A flat lithium cell lies in a closed tub under the floor of a toy quadcopter's tray. Two of these pieces sit between cell and floor and stop it rattling.

- Gap between cell and floor: 1.0 mm with a new cell. The cell swells as it ages and must have room to do so.
- Cell's upper face: flat over 17 × 36 mm, from y = −20 to y = 16, measured from the craft's middle.
- The floor has windows. Across the cell, its only solid bands wider than 2 mm run from y = −18 to −12.5 and from y = 8.5 to 16.
- The piece must stay put on the cell while the tub is fitted from below.
- Dry use, with knocks of up to 100 g.
- Needed: 200,000 a year.

The gap changes with the cell's age, so the piece has to be springy: soft foam tape, self-adhesive on the cell's side. It is a plain flat shape, and a steel-rule die cuts it from the strip.

At 1.5 mm thick it is squeezed by a third in the 1.0 mm gap. That holds a new cell still and leaves foam to give as the cell swells.

Each piece is 14 × 4 mm with 1 mm corners. The 4 mm fits within the narrower solid band of the floor, 5.5 mm, and the 14 mm stays on the flat of the cell. Two pieces cover 110 mm² of the 612 mm² flat face, so most of the pouch can still bulge freely.

The part in CadQuery (millimetres):

```python
"""Cell cushion. Self-adhesive foam that the tray's floor squeezes by a third: it keeps the cell from rattling and lets it swell.

Drawn about its own middle, with the adhesive face at z = 0. On the craft the two pieces' middles lie at y = -14.5 and y = 10.5.
"""

import cadquery as cq

PAD_R = 1
CUSHION_W = 14
CUSHION_L = 4
CUSHION_T = 1.5

cushion = (
    cq.Workplane("XY")
    .rect(CUSHION_W, CUSHION_L)
    .extrude(CUSHION_T)
    .edges("|Z")
    .fillet(PAD_R)
)

result = cushion
```
